At the rear end of each of a drone's two booms, this piece carries a lift motor on a vertical axis and covers the boom back to a fairing 179 mm away, which ends in a 34 mm circle. The boom is a 32 mm carbon tube that stops 48.5 mm from the motor's axis and has notches, 4 mm high and 6 mm deep, in both sides of its end. The motor is 56 mm across and stands on a round plate, 54 x 3 mm, whose upper face is 5 mm below the tube's axis and whose four M3 screws lie on a 45 mm circle; the motor's own screws, on a 25 mm circle, must be reached from below. It pulls up with 57 N, twists with 1.4 N m and needs cooling air and three 2.8 mm leads, and 200 arms are made a year.

The thrust makes 57 x 48.5 = 2,760 N mm, or 2.8 N m, where the tube begins, and beyond that the tube carries the bending. So the part is a stiff pod with a thin sleeve behind it. I sinter it in PA12: the pod is hollow and undercut, which a mould for 200 a year wouldn't repay.

The pod is 78 mm across and 36 mm deep, and necks down to 34 mm within 78 mm of the axis. The sleeve over the tube is only 0.85 mm thick, since it is bonded to carbon for about 130 mm. Two keys in its bore fill the tube's notches, so the motor stands upright without a jig.

The motor sinks into a 61 mm well, which leaves 2.5 mm round it. Its plate sits on a ring and four bosses for heat-set inserts, so screws and not glue take the thrust there. A 35 mm opening below admits the key and the cooling air, and a 20 mm passage brings in the leads.

The model, in FreeCAD:

```python
"""Rear arm."""

import math
import FreeCAD as App
import Part
from FreeCAD import Vector

BOND = 0.1  # glue line
SLIP = 0.3  # play of the sintered bore on the tube
FULLNESS = 2.3  # of the sections; 2 is an ellipse
ROTOR_Y = 395
BOOM_Z = 203
BOOM_D = 34
BOOM_TUBE_D = 32
POD_R, POD_H, POD_NECK, POD_OPENING, POD_WELL, POD_WALL = 39, 18, 78, 35, 61, 1.4
MOTOR_PLATE_D, MOTOR_PLATE_T, PLATE_SCREW_R, MOTOR_Z = 54, 3, 22.5, 198
SADDLE = [(-160, 17, 220, 203), (-135, 17.2, 220.5, 203), (-110, 18, 224, 204.5), (-88, 20.5, 233, 210), (-65, 23.5, 238, 218), (-30, 25, 238, 222), (20, 25, 238, 222), (70, 25, 238, 222),
          (115, 24.5, 236, 221), (150, 22.5, 233, 215), (175, 20, 229, 209), (197, 17.7, 223, 204), (216, 17, 220, 203)]  # y, half width, top, height of the widest line
TUBE_SHORT = 48
TUBE_NOTCH = (4, 6)


def ring(y, half, top, bottom, mid=None, fullness=FULLNESS):
    """A full oval across Y."""
    mid = (top + bottom) / 2 if mid is None else mid
    points = []
    for k in range(24):
        c, s = -math.cos(k * math.pi / 12), math.sin(k * math.pi / 12)
        r = (abs(c) ** fullness + abs(s) ** fullness) ** (-1 / fullness)
        points.append(Vector(half * r * c, y, mid + r * s * (top - mid if s > 0 else mid - bottom)))
    curve = Part.BSplineCurve()
    curve.interpolate(Points=points, PeriodicFlag=True, Parameters=[float(k) for k in range(25)])
    return Part.Wire([curve.toShape()])


def rod(d, start, end):
    way = Vector(*end) - Vector(*start)
    return Part.makeCylinder(d / 2, way.Length, Vector(*start), way)


def pod_sections():
    """A round, flat pod about the motor's axis, which necks down to the boom along Y."""
    r, blend = BOOM_D / 2, POD_R * math.sin(math.radians(42))
    rows = []
    for angle in (-86, -76, -62, -46, -30, -14, 0, 14, 28, 42):
        y = POD_R * math.sin(math.radians(angle))
        high = POD_H * (1 - (abs(y) / POD_R) ** 2.5) ** 0.4
        rows.append((y, POD_R * math.cos(math.radians(angle)), max(high, r + 0.2) if y > 0 else high, 2.5 if y < 10 else 2.4))
    wide = rows[-1][1] - r
    for t in (0.1, 0.2, 0.3, 0.4, 0.5, 0.6, 0.7, 0.8, 0.9, 1):
        rows.append((blend + (POD_NECK - blend) * t, r + wide * (1 - t) ** 3.3, r + 0.2 * (1 - t), 2 + 0.4 * (1 - t) ** 2))
    return [ring(y, half, high, -high, 0, fullness) for y, half, high, fullness in rows]


PLATE_SCREWS = [(PLATE_SCREW_R * math.cos(math.radians(a)), PLATE_SCREW_R * math.sin(math.radians(a))) for a in (45, 135, 225, 315)]
length = ROTOR_Y - SADDLE[-1][0]

sections, floor = pod_sections(), MOTOR_Z - BOOM_Z - MOTOR_PLATE_T

room_r, room_h = POD_R - POD_WALL, POD_H - POD_WALL
ellipse = Part.Ellipse(Vector(room_r, 0, 0), Vector(0, 0, room_h), Vector(0, 0, 0))
profile = Part.Wire([
    ellipse.toShape(1.5 * math.pi, 2 * math.pi),
    ellipse.toShape(0, math.pi / 2),
    Part.LineSegment(Vector(0, 0, room_h), Vector(0, 0, -room_h)).toShape(),
])
room = Part.Face(profile).revolve(Vector(0, 0, 0), Vector(0, 0, 1), 360)
room = room.cut(Part.makeCylinder(MOTOR_PLATE_D / 2 + 1.5, 22, Vector(0, 0, floor - 20)))

pod = Part.makeLoft(sections, True, False, False, 8)
pod = pod.fuse(Part.Face(sections[-1]).extrude(Vector(0, length - POD_NECK, 0))).removeSplitter()
pod = pod.cut(room)
pod = pod.cut(Part.makeCylinder(POD_WELL / 2, 30))
pod = pod.cut(Part.makeCylinder(POD_OPENING / 2, 60, Vector(0, 0, -30)))
pod = pod.cut(Part.makeCylinder(MOTOR_PLATE_D / 2 + BOND, 10, Vector(0, 0, floor)))
pod = pod.cut(Part.makeCylinder(MOTOR_PLATE_D / 2 - 4, 8, Vector(0, 0, floor - 4)))
pod = pod.fuse([Part.makeCylinder(4, 5, Vector(x, y, floor - 5)) for x, y in PLATE_SCREWS]).removeSplitter()
for x, y in PLATE_SCREWS:
    pod = pod.cut(Part.makeCylinder(2, 6, Vector(x, y, floor - 6)))  # for a heat-set insert
pod = pod.cut(rod(BOOM_TUBE_D + SLIP, (0, TUBE_SHORT, 0), (0, length + 1, 0)))

# keys for the tube's notches
key_h = TUBE_NOTCH[0] - 2 * BOND
keys = [Part.makeBox(3, TUBE_NOTCH[1] + 1, key_h, Vector(x - 1.5, TUBE_SHORT - 1, -key_h / 2))
        for x in (-(BOOM_TUBE_D - 1) / 2, (BOOM_TUBE_D - 1) / 2)]
pod = pod.fuse(keys).removeSplitter()
pod = pod.cut(rod(20, (0, POD_WELL / 2, 0), (0, TUBE_SHORT + 1, 0)))

result = pod.removeSplitter()
Part.show(result)
```
